- Holds the outer end of a driven cart wheel's axle under a mounting plate. A separate bracket holds the inner end.
- Datum: the axle, and the hub's outer end face. A 12 mm stub stands 3.8 mm out of that face, with an M8 thread in it.
- The plate's underside is 90 mm above the axle. Two M8 bolts come down through it, 52.5 mm ahead of and behind the axle and 22 mm inboard of the end face. Nobody can hold a nut below.
- The other bracket takes the plate from 44 mm inboard.
- The tyre is 150 mm across, and its side is 5 mm inboard of the end face.
- Load: 1.7 kN upward, and 375 N sideways with both ends held against tilting.
- 400 a year.

A leg and a flange in one bent piece need no weld, so I cut the part by laser from 4 mm S355 and fold it once. The stub is 3.8 mm long, so a washer under the M8 screw clamps the leg and not the stub.

Sideways load decides the thickness. Over half the 90 mm height, 375 N gives 17 N m. At the 12.3 mm axle hole, where 31.7 mm of the 44 mm leg remains, that is about 200 MPa against a yield of 355.

Above the knee the leg widens to 135 mm, to carry the flange out to both bolts. The flange has 10.5 mm holes for clinched M8 nuts, so the bolts go in from above alone. There the nuts stand ahead of and behind the tyre's highest point. The flange's underside clears the tyre by 11 mm.

CAD program (CadQuery, mm):

```python
"""Fork cheek. The axle lies at x = z = 0, z up. Outboard is -y: the hub's outer end face is at y = -44."""

import cadquery as cq

WHEEL_D = 150
AXLE_Z = WHEEL_D / 2
FORK_T, FORK_R, FORK_IN, FORK_OUT, FORK_TOP = 4, 4, -58, 30, 165
FORK_L, FORK_KNEE, FORK_SHOULDER = 135, 50, 66
FORK_HOLES = (105, 44)
HUB_STUB_D = 12
CLINCH = {4: (5.4, 7.9, 2), 5: (6.4, 8.7, 2), 8: (10.5, 12.7, 5.5)}  # hole, body, height

FORK_DROP, FORK_W, FORK_GAP = FORK_TOP - AXLE_Z, FORK_OUT - FORK_IN + 2 * FORK_T, 1
OUTER_LEG = (44, 20, [(0, 0, HUB_STUB_D + 0.3)])  # width, toe, holes


def bent_sheet(toe):
    """The plate and its outboard flange, bent from one sheet."""
    edge, back = -FORK_GAP / 2, -FORK_W / 2
    return (
        cq.Workplane("YZ")
        .polyline([(edge, FORK_DROP), (back, FORK_DROP), (back, -toe), (back + FORK_T, -toe),
                   (back + FORK_T, FORK_DROP - FORK_T), (edge, FORK_DROP - FORK_T)])
        .close()
        .extrude(FORK_L / 2, both=True)
        .edges(cq.selectors.NearestToPointSelector((0, back, FORK_DROP)))
        .fillet(FORK_R + FORK_T)
        .edges(cq.selectors.NearestToPointSelector((0, back + FORK_T, FORK_DROP - FORK_T)))
        .fillet(FORK_R)
    )


def fork_leg(width, toe, holes):
    """The leg's outline, from its toe below the axle up to the plate's underside."""
    half = [(width / 2, -toe), (width / 2, FORK_KNEE), (FORK_L / 2, FORK_SHOULDER), (FORK_L / 2, FORK_DROP)]
    body = (
        cq.Workplane("XZ", origin=(0, -FORK_GAP / 2, 0))
        .polyline(half + [(-x, z) for x, z in reversed(half)])
        .close()
        .extrude(FORK_W)
    )
    for z, r in ((-toe, 12), (FORK_KNEE, 10), (FORK_SHOULDER, 5)):
        body = body.edges("|Y").filter(lambda e: abs(e.Center().z - z) < 0.01).fillet(r)
    for x, z, d in holes:
        body = body.cut(cq.Workplane("XZ").center(x, z).circle(d / 2).extrude(FORK_W))
    return body


width, toe, holes = OUTER_LEG

# drilled to size for the clinch nuts
cheek_holes = (
    cq.Workplane("XY", origin=(0, -FORK_HOLES[1] / 2, FORK_DROP))
    .rarray(FORK_HOLES[0], 1, 2, 1)
    .circle(CLINCH[8][0] / 2)
    .extrude(-FORK_T)
)

result = bent_sheet(toe).intersect(fork_leg(width, toe, holes)).cut(cheek_holes)
```
